- Hand wheel that tightens the blade clamp of a block plane.
- Datum: underside of the wheel, on the screw's shoulder.
- Screw: 6 mm shoulder, then a knurled stem, 4.6 mm over the knurl and 5 mm long, that is pressed into the wheel.
- The top of a fixed bridge lies 1.5 mm below the datum.
- A hood surrounds the rear and sides, at least 13 mm from the axis. Thumb and finger come in from the front and need room inside the hood.
- Turned by hand to 0.7 N m at most, about 0.3 N m in normal use, with dusty or oily fingers.
- 20,000 a year.

Grip in a tight space fixes the diameter. At 18 mm the wheel leaves at least 4 mm between its rim and the hood, and the fingers need 0.3 / 0.009 = 33 N at the rim for a normal clamp.

It is turned from brass bar, which cuts cleanly and won't rust in damp hands. The rim is 5 mm wide with 56 straight grooves that lie across the direction of turning.

A 10 mm hub, 3.5 mm high, lifts the rim to 5 mm above the bridge so that fingertips can get a hold on its edge. The hub's flat end seats on the screw's 6 mm shoulder.

The bore is reamed to 4.5 mm for a depth of 5.5 mm. The knurl of the 4.6 mm stem bites into its wall, and 0.5 mm is left beyond the stem's end. A 4.3 mm pilot goes 1 mm deeper for the reamer. The top is slightly crowned.

The model, in FreeCAD:

```python
"""Clamp wheel."""

from math import asin, cos, radians, sin, sqrt, tan

import FreeCAD as App
import Part
from FreeCAD import Vector

LEAD_IN = 0.2  # countersink of tapped and reamed holes
KNOB_CHAMFER = 0.5
KNURL = 0.5
WHEEL_D = 18
WHEEL_RIM = 5
WHEEL_CROWN = 0.3
WHEEL_TEETH = 56
WHEEL_HUB = [(4.5, 0), (5, 0.5), (5, 3.5)]
WHEEL_BORE = 4.5
WHEEL_BORE_L = 5.5

Z_AXIS = Vector(0, 0, 1)


def drilled(d, depth, drill_d, drill_depth):
    """A blind hole up from z = 0 with the drill's point, countersunk, and with the smaller drill above."""
    r = drill_d / 2
    points = [
        (0, 0),
        (d / 2 + LEAD_IN, 0),
        (d / 2, LEAD_IN),
        (d / 2, depth),
        (r, depth),
        (r, drill_depth),
        (0, drill_depth + r / tan(radians(59))),
        (0, 0),
    ]
    profile = Part.makePolygon([Vector(x, 0, z) for x, z in points])
    return Part.Face(profile).revolve(Vector(), Z_AXIS, 360)


def knob(hub, rim_z, rim_d, rim_h, crown, teeth, hole):
    """A hub, a knurled rim and a crowned face."""
    rim, top, c = rim_d / 2, rim_z + rim_h, KNOB_CHAMFER
    crown_r = ((rim - c) ** 2 + crown**2) / (2 * crown)
    half = asin((rim - c) / crown_r) / 2
    points = [
        (0, top + crown),
        (0, 0),
        *hub,
        (rim - c, rim_z),
        (rim, rim_z + c),
        (rim, top - c),
        (rim - c, top),
    ]
    outline = Part.makePolygon([Vector(x, 0, z) for x, z in points])
    face_arc = Part.Arc(
        Vector(rim - c, 0, top),
        Vector(crown_r * sin(half), 0, top + crown - crown_r * (1 - cos(half))),
        Vector(0, 0, top + crown),
    ).toShape()
    profile = Part.Wire([*outline.Edges, face_arc])
    blank = Part.Face(profile).revolve(Vector(), Z_AXIS, 360)

    # square grooves, one corner pointing at the axis
    groove = Part.makeBox(KNURL, KNURL, rim_h + 2)
    groove.rotate(Vector(), Z_AXIS, -45)
    groove.translate(Vector(rim - KNURL / sqrt(2), 0, rim_z - 1))
    grooves = [groove.rotated(Vector(), Z_AXIS, i * 360 / teeth) for i in range(teeth)]
    return blank.cut(hole).cut(grooves)


WHEEL = WHEEL_HUB, WHEEL_HUB[-1][1], WHEEL_D, WHEEL_RIM, WHEEL_CROWN
WHEEL_HOLE = WHEEL_BORE, WHEEL_BORE_L, round(WHEEL_BORE - 0.2, 1), WHEEL_BORE_L + 1

result = knob(*WHEEL, WHEEL_TEETH, drilled(*WHEEL_HOLE))
Part.show(result)
```
